A robot turns the shelf on its back through a toothed ring, and this gear drives the ring. Heights are from the shoulder of the gearbox shaft, which points up.

1. Ring: 144 teeth, module 3, 20 degrees, from height 10 to 35 mm. Its axis is 252 mm away. The ratio is 6:1.
2. Total backlash about 0.3 mm, as the shelf's heading must hold.
3. Torque at the ring: 200 N m lasting, 300 peak, both ways.
4. Shaft: 22 mm, ending at 27 mm, with a 6 mm key and an M5 thread in its end. The shoulder is 30 mm across.
5. A steel disc turns overhead at 35 mm; the frame's top lies at 7 mm, and its opening round the shaft is 68 mm at the narrowest.
6. Removable from above. Sparse grease, dusty air.
7. One per robot, 300 robots a year.

The distance and the ratio settle the gear: 2 × 252 / 7 = 72 mm pitch diameter, so 24 teeth of module 3. At the peak it passes 50 N m, or 1.4 kN at the teeth. Over a 23 mm face that is about 60 MPa at the root. Wear matters more, as each tooth meets the ring six times per turn of the shelf. So it is 16MnCr5, hobbed and case-hardened, with the bore ground last to remove distortion.

The teeth run from 10 to 33 mm, 2 mm under the disc. Below them a 38 mm hub stands on the shaft's shoulder and leaves the hob room to run out. It keeps 5 mm of wall over the keyway.

The seat ends at 27.5 mm, just past the shaft, so a cap with one M5 screw clamps the gear and not the shaft. The cap lies in a 34 mm recess, clear of the disc. Each tooth is thinned by 0.15 mm, half the backlash.

CAD program (build123d, mm):

```python
"""Pinion."""

import math
from build123d import *

SIZE_90 = dict(body=90, spigot=68, pcd=80, screw=6, shaft=22, collar=30)
KEYWAYS = {12: (4, 7.8), 14: (5, 9.3), 16: (5, 10.3), 19: (6, 12.3), 22: (6, 13.8)}
PINION_TEETH = dict(module=3, teeth=24, backlash=0.15)
PINION_HUB_D = 38
PINION_TEETH_Z = 10
PINION_L = 33
PINION_RECESS = (34, 27.5)
PINION_ROOT_R, KEYWAY_R = 0.8, 0.5
PINION_D = PINION_TEETH["module"] * (PINION_TEETH["teeth"] + 2)
CUT = Mode.SUBTRACT


def polar(r, angle, at=(0, 0)):
    return at[0] + r * math.cos(math.radians(angle)), at[1] + r * math.sin(math.radians(angle))


def half_section(*runs):
    """The section of a round piece, from runs of (diameter, height)."""
    with BuildSketch(Plane.XZ) as section:
        Polygon(*[(d / 2, z) for run in runs for d, z in run], align=None)
    return section.sketch


def gear_outline(tip_d, module, teeth, backlash, pressure_angle=20):
    """Involute teeth, the first one on +x."""
    alpha, pitch_r = math.radians(pressure_angle), module * teeth / 2
    base_r, root_r, tip_r = pitch_r * math.cos(alpha), pitch_r - 1.25 * module, tip_d / 2
    thick = module * math.pi / 2 - backlash

    def half_angle(r):
        roll = math.acos(min(base_r / r, 1))
        return math.degrees(thick / (2 * pitch_r) + math.tan(alpha) - alpha - math.tan(roll) + roll)

    low_r = max(base_r, root_r)
    flank = [(r, half_angle(r)) for r in (low_r, 0.55 * low_r + 0.45 * tip_r, tip_r)]
    edges = []
    for k in range(teeth):
        a, step = k * 360 / teeth, 360 / teeth
        for side in (-1, 1):
            edges.append(Edge.make_three_point_arc(*[polar(r, a + side * h) for r, h in flank]))
            if low_r > root_r:
                edges.append(Edge.make_line(polar(root_r, a + side * flank[0][1]), polar(low_r, a + side * flank[0][1])))
        edges.append(Edge.make_three_point_arc(*[polar(tip_r, a + s * flank[2][1]) for s in (-1, 0, 1)]))
        edges.append(Edge.make_three_point_arc(*[polar(root_r, a + h) for h in (flank[0][1], step / 2, step - flank[0][1])]))
    return Face(Wire(edges))


PINION_OUTSIDE = [(PINION_HUB_D - 1, 0), (PINION_HUB_D, 0.5), (PINION_HUB_D, PINION_TEETH_Z), (PINION_D, PINION_TEETH_Z), (PINION_D, PINION_L)]
PINION_SEAT_D = SIZE_90["shaft"]
PINION_BORE = [(PINION_RECESS[0], PINION_L), PINION_RECESS, (PINION_SEAT_D, PINION_RECESS[1]), (PINION_SEAT_D, 0.5), (PINION_SEAT_D + 1, 0)]

with BuildPart() as pinion:
    revolve(half_section(PINION_OUTSIDE, PINION_BORE), Axis.Z)
    roots = ((PINION_HUB_D, PINION_TEETH_Z), PINION_RECESS)
    fillet([e for e in pinion.edges().filter_by(GeomType.CIRCLE) if any(math.dist((2 * e.radius, e.center().Z), root) < 0.01 for root in roots)], PINION_ROOT_R)
    extrude(gear_outline(PINION_D + 0.002, **PINION_TEETH), PINION_L, dir=(0, 0, 1), mode=Mode.INTERSECT)
    width, reach = KEYWAYS[PINION_SEAT_D]
    with BuildSketch():
        RectangleRounded(reach, width, KEYWAY_R, align=(Align.MIN, Align.CENTER))
    extrude(amount=PINION_L, mode=CUT)

result = pinion.part
```
